A 39 g indoor racing quadcopter needs a cover that also carries its camera and antenna, and takes the first blow in a tumble. Datum: centre of the frame plate's top face, nose toward -y.

- Fixing: three 1.7 x 6 mm thread-forming screws, from below through the 1 mm plate, at (0, -18.4) and (±14.65, 0.2).
- Camera: 14 mm wide over two M1.4 side threads, pivot at y = -11.7, z = 19.2. It is set by hand from level to 25° upward and must stay there. The lens is 9.4 mm across, its front 5.7 mm ahead of the pivot.
- Boards: 21 mm square, centred, up to z = 10.5 with their sockets.
- Leads arrive low along all four diagonals.
- Antenna: sleeve 3.6 mm across and 12.5 long, then a tip 2.4 mm across and 12.5 long, on 0.8 mm cable. It lies lengthways.
- Propellers: 31 mm discs at (±23.3, ±23.3).
- Nothing above z = 33.
- 10,000 a year.

Polycarbonate takes knocks well, and 10,000 a year pays for a mould with slides. The shell's wall is 1.1 mm.

Flat cheeks stand 14 mm apart at the pivot. The camera's two screws pull them against its sides, and that friction holds the angle. The lens window is about 11 mm wide and 14.6 mm high, so the lens can swing.

Below, the shell swells to a round skirt about 33 mm wide that takes in the side screws yet stays between the propeller discs. A nose post and two side bosses, 3.7 mm thick, have tapered pilot holes 7 mm deep, and each screw bites 5 mm into them. Arches in both sides admit the front leads. The open back admits the rear ones and saves mass.

The antenna lies under the roof. Two barbed jaws, 3 mm apart at their barbs, snap round its 3.6 mm sleeve. A forked stop passes the cable, and a hole in the tail grips the tip. The jaws need a core that frees them before the part strips.

The model, in build123d:

```python
"""Canopy. The frame plate's top face, the brief's datum, lies here at z = DECK = 2.7; x and y are the brief's."""

import functools
import math
from bisect import bisect
from itertools import accumulate
from build123d import *

SCREW_HEAD_H = 0.6
SCREW_HOLE = 1.6
TAPPER_PILOT = 1.45
GUARD_WALL = 1.1
PLATE_T = 1
PLATE_Z = SCREW_HEAD_H + GUARD_WALL
DECK = PLATE_Z + PLATE_T
CANOPY_SCREWS = [(0, -18.4), (14.65, 0.2), (-14.65, 0.2)]
CANOPY_WALL = 1.1
CANOPY_ROWS = [(1.6, -20.9, 26.6, 8.4, 16.7), (6.5, -20.5, 26.4, 8.3, 16.45), (10.5, -20.1, 26.2, 8.25, 15.8), (14.5, -19.6, 26, 8.2, 14),
               (19.5, -18.9, 25.8, 8.15, 10.9), (24, -18.2, 25.6, 8.05, 8.2), (27, -17.4, 25.2, 7.85, 6), (29.3, -16.3, 23.6, 7.15, 4),
               (31, -14.5, 20.9, 5.4, 2), (31.7, -12.8, 19.6, 3.7, 1), (32, -10.9, 18.8, 1.6, 0.5)]
CHEEK_FROM, CHEEK_TO, TAIL_SHARE = -12, 1, 0.6  # the cheeks are parallel over this length, then close in
NOSE_FULLNESS, SKIRT_Y, SKIRT_BLEND, SKIRT_SWEEP = 2.5, 0.6, 2.5, 1.6  # behind its widest place the skirt is drawn out
SHOULDER_AT, SHOULDER_REACH, SHOULDER_OUT, SHOULDER_LEDGE = (-5.3, 17.5), (6.2, 11, 5.4), 1.3, 2.4
ARCH = [(-19.5, 0, 0), (-16.2, 12.8, 5), (-4.3, 14.2, 5.5), (-2.1, 0, 0)]
BACK = [(2.4, 0, 0), (4, 10, 20), (9.8, 19.4, 12), (25.2, 26.6, 2), (40, 27.4, 0), (40, 0, 0)]
WINDOW_WIDTH, WINDOW_LOW, WINDOW_HIGH, WINDOW_BACK = 10.8, 15.4, 29.8, -13.5
POST_D, POST_TOP, BOSS_D, PILOT_DEPTH = 3.7, 16, 3.7, 7
DRAFT = 1
JAW_Y, JAW_LENGTH, RIB_T, JAW_SQUEEZE, JAW_BARB, JAW_LEAD_IN = 8, 3, 1.1, 0.05, 0.3, (0.4, 0.8)
STOP_WIDTH, STOP_FORK, STOP_DROP, STOP_GAP = 3.8, 1.2, 1.4, 0.1
PIVOT_Y = -11.7
PIVOT_Z = 21.9
CAMERA_WIDTH = 14
ANTENNA_Y = 0.5
ANTENNA_Z = 28.7
ANTENNA_D = 3.6
WHIP_D = 2.4
WHIP_GRIP = 0.25
UP = (Align.CENTER, Align.CENTER, Align.MIN)


def tan(degrees):
    return math.tan(math.radians(degrees))


def turned(x, y, degrees):
    c, s = math.cos(math.radians(degrees)), math.sin(math.radians(degrees))
    return x * c - y * s, x * s + y * c


def rounded_polygon(corners):
    """A face from corners (x, y, radius): straight lines and tangent arcs."""
    points, arcs = [Vector(x, y) for x, y, _ in corners], []
    for k, (corner, (_, _, radius)) in enumerate(zip(points, corners)):
        back, on = (points[k - 1] - corner).normalized(), (points[(k + 1) % len(points)] - corner).normalized()
        half = math.radians(back.get_angle(on)) / 2
        reach, crown = radius / math.tan(half), radius / math.sin(half) - radius
        arcs.append((corner + back * reach, corner + (back + on).normalized() * crown, corner + on * reach) if radius else (corner,))
    edges = []
    for arc, following in zip(arcs, arcs[1:] + arcs[:1]):
        if len(arc) == 3:
            edges.append(Edge.make_three_point_arc(*arc))
        if (following[0] - arc[-1]).length > 1e-6:
            edges.append(Edge.make_line(arc[-1], following[0]))
    face = Face(Wire(edges))
    return face if face.normal_at().Z > 0 else -face


def faired(rows, count):
    """Rows at even steps, on curves that pass through the given ones and never overshoot them."""
    steps = [math.dist(a, b) for a, b in zip(rows, rows[1:])]
    rates = [[(v - u) / h for u, v in zip(a, b)] for a, b, h in zip(rows, rows[1:], steps)]
    inner = ([2 * p * q / (p + q) if p * q > 0 else 0 for p, q in zip(a, b)] for a, b in zip(rates, rates[1:]))
    slopes, run, out = [rates[0], *inner, rates[-1]], [0, *accumulate(steps)], []
    for i in range(count):
        s = run[-1] * i / (count - 1)
        k = min(bisect(run, s), len(steps)) - 1
        t, h = (s - run[k]) / steps[k], steps[k]
        out.append([(1 + 2 * t) * (1 - t) ** 2 * a + t * (1 - t) ** 2 * h * p + t * t * (3 - 2 * t) * b + t * t * (t - 1) * h * q
                    for a, b, p, q in zip(rows[k], rows[k + 1], slopes[k], slopes[k + 1])])
    return out


def shoulder(y, z):
    """How far the shoulder stands out of the cheek."""
    forward, back, up = SHOULDER_REACH
    along, above = y - SHOULDER_AT[0], max(z - SHOULDER_AT[1], 0)
    inside = (1 - math.hypot(along / (back if along > 0 else forward), above / up)) * up / SHOULDER_LEDGE
    share = min(max(inside, 0), 1)
    return SHOULDER_OUT * share ** 2 * (3 - 2 * share)


def canopy_section(z, nose, tail, cheek, skirt):
    """Points round one level of the canopy: a full nose, flat cheeks that swell into the round skirt, a narrow tail."""
    front, back = max(CHEEK_FROM, nose + 0.9 * cheek), tail - 0.45 * cheek

    def half_width(y):
        side = cheek * (1 - (1 - TAIL_SHARE) * (max(y - CHEEK_TO, 0) / (CANOPY_ROWS[0][2] - 4 - CHEEK_TO)) ** 1.7) + shoulder(y, z)
        reach = (y - SKIRT_Y) / (SKIRT_SWEEP if y > SKIRT_Y else 1)
        swell = (skirt ** 2 - reach ** 2 - side ** 2) / (2 * side)
        swell = max(swell, 0) + max(SKIRT_BLEND - abs(swell), 0) ** 2 / (4 * SKIRT_BLEND)
        return math.sqrt(side ** 2 + 2 * side * swell)

    def corner(k, count):
        """Shares of width and length along a full, superelliptic quarter."""
        c, s = turned(1, 0, 90 * k / count)
        size = (c ** NOSE_FULLNESS + s ** NOSE_FULLNESS) ** (-1 / NOSE_FULLNESS)
        return s * size, c * size

    half = [(w * half_width(y := front + (nose - front) * d), y) for w, d in (corner(k, 7) for k in range(7))]
    half += [(half_width(y := front + (back - front) * k / 32), y) for k in range(33)]
    half += [(w * half_width(back), back + (tail - back) * d) for w, d in (corner(k, 4) for k in range(3, -1, -1))]
    return [Vector(x, y, z) for x, y in half + [(-x, y) for x, y in half[-2:0:-1]]]


@functools.cache
def canopy_body(wall=0):
    """The canopy's outer body, or with a wall the room inside it."""
    net = [canopy_section(*row) for row in faired(CANOPY_ROWS, 41)]
    wires = []
    for i, ring in enumerate(net):
        below, above, points = net[max(i - 1, 0)], net[min(i + 1, len(net) - 1)], []
        for k, point in enumerate(ring):
            normal = (ring[(k + 1) % len(ring)] - ring[k - 1]).cross(above[k] - below[k]).normalized()
            inner = point - normal * wall
            level = {0: point.Z - wall / 2, len(net) - 1: point.Z - wall}.get(i, inner.Z)
            points.append(Vector(inner.X, inner.Y, level))
        wires.append(Wire([Edge.make_spline(points, periodic=True, parameters=list(range(len(points) + 1)))]))
    return Solid.make_loft(wires)


def canopy_posts():
    """The nose post and the two side bosses, still without their pilot holes."""
    with BuildPart() as posts:
        for (x, y), diameter in zip(CANOPY_SCREWS, (POST_D, BOSS_D, BOSS_D)):
            with Locations((x, y, DECK)):
                Cone(diameter / 2 - 0.05, diameter / 2 + 0.1, POST_TOP - DECK + (3 if x else 0), align=UP)
    return posts.part


def antenna_holders():
    """Two barbed jaws round the antenna's sleeve, and the stop ahead of it, whose fork passes the cable."""
    roof = CANOPY_ROWS[-1][0] - CANOPY_WALL / 2 - ANTENNA_Z
    face, barb = ANTENNA_D / 2 - JAW_SQUEEZE, ANTENNA_D / 2 - JAW_BARB
    catch = -math.sqrt((ANTENNA_D / 2) ** 2 - barb ** 2)
    tip = catch - JAW_LEAD_IN[1]
    with BuildPart() as holders:
        with BuildSketch(Plane.XZ.offset(-JAW_Y)):
            with Locations((0, ANTENNA_Z)):
                Polygon((face, roof), (face, catch / 2), (barb, catch), (barb + JAW_LEAD_IN[0], tip), (face + RIB_T, tip),
                        (face + RIB_T + (roof - tip) * tan(DRAFT), roof), align=None)
        extrude(amount=JAW_LENGTH / 2, both=True)
        mirror(about=Plane.YZ)
        with BuildSketch(Plane.XZ.offset(STOP_GAP - ANTENNA_Y)):
            with Locations((0, ANTENNA_Z - STOP_DROP)):
                Rectangle(STOP_WIDTH, roof + STOP_DROP, align=(Align.CENTER, Align.MIN))
                SlotCenterToCenter(2 * STOP_DROP, STOP_FORK, rotation=90, mode=Mode.SUBTRACT)
        extrude(amount=RIB_T)
    return holders.part


def canopy_pilots():
    with BuildPart() as pilots:
        with Locations(*[(x, y, DECK - 1) for x, y in CANOPY_SCREWS]):
            Cone(TAPPER_PILOT / 2 + 0.03, TAPPER_PILOT / 2 - 0.05, PILOT_DEPTH + 1, align=UP)
    return pilots.part


def canopy_openings(outline=rounded_polygon):
    """The arches for the front motors' leads, and the open back."""
    with BuildPart() as openings:
        with BuildSketch(Plane.YZ.offset(POST_D / 2 + 1)):
            add(outline(ARCH))
        extrude(amount=30)
        mirror(about=Plane.YZ)
        with BuildSketch(Plane.YZ):
            add(outline(BACK))
        extrude(amount=30, both=True)
    return openings.part


def canopy_window():
    """The lens window, drafted toward the front; it reaches back over the top of the nose post."""
    length = 20
    with BuildPart() as window:
        with BuildSketch(Plane.XZ.offset(length - WINDOW_BACK)):
            with Locations((0, (WINDOW_LOW + WINDOW_HIGH) / 2)):
                SlotOverall(*(size + 2 * length * tan(DRAFT) for size in (WINDOW_HIGH - WINDOW_LOW, WINDOW_WIDTH)), rotation=90)
        extrude(amount=length, dir=(0, 1, 0), taper=DRAFT)
    return window.part


def canopy_pins():
    """The pivot holes in the cheeks and the antenna's hole in the tail."""
    with BuildPart() as pins:
        with Locations(Plane.YZ.offset(CAMERA_WIDTH / 2 - 1), Plane.YZ.offset(-30)):
            with Locations((PIVOT_Y, PIVOT_Z)):
                Cylinder(SCREW_HOLE / 2, 31 - CAMERA_WIDTH / 2, align=UP)
        with Locations(Plane.XZ.offset(-40)):
            with Locations((0, ANTENNA_Z)):
                Cylinder((WHIP_D - WHIP_GRIP) / 2, 21, align=UP)
    return pins.part


@functools.cache
def make_canopy():
    with BuildPart() as room:
        add(canopy_body(CANOPY_WALL))
        add(canopy_posts(), mode=Mode.SUBTRACT)
        add(antenna_holders(), mode=Mode.SUBTRACT)
    with BuildPart() as canopy:
        add(canopy_body())
        add(room.part, mode=Mode.SUBTRACT)
        split(bisect_by=Plane.XY.offset(DECK))
        for cut in (canopy_openings(), canopy_window(), canopy_pins(), canopy_pilots()):
            add(cut, mode=Mode.SUBTRACT)
    return canopy.part


result = make_canopy()
```
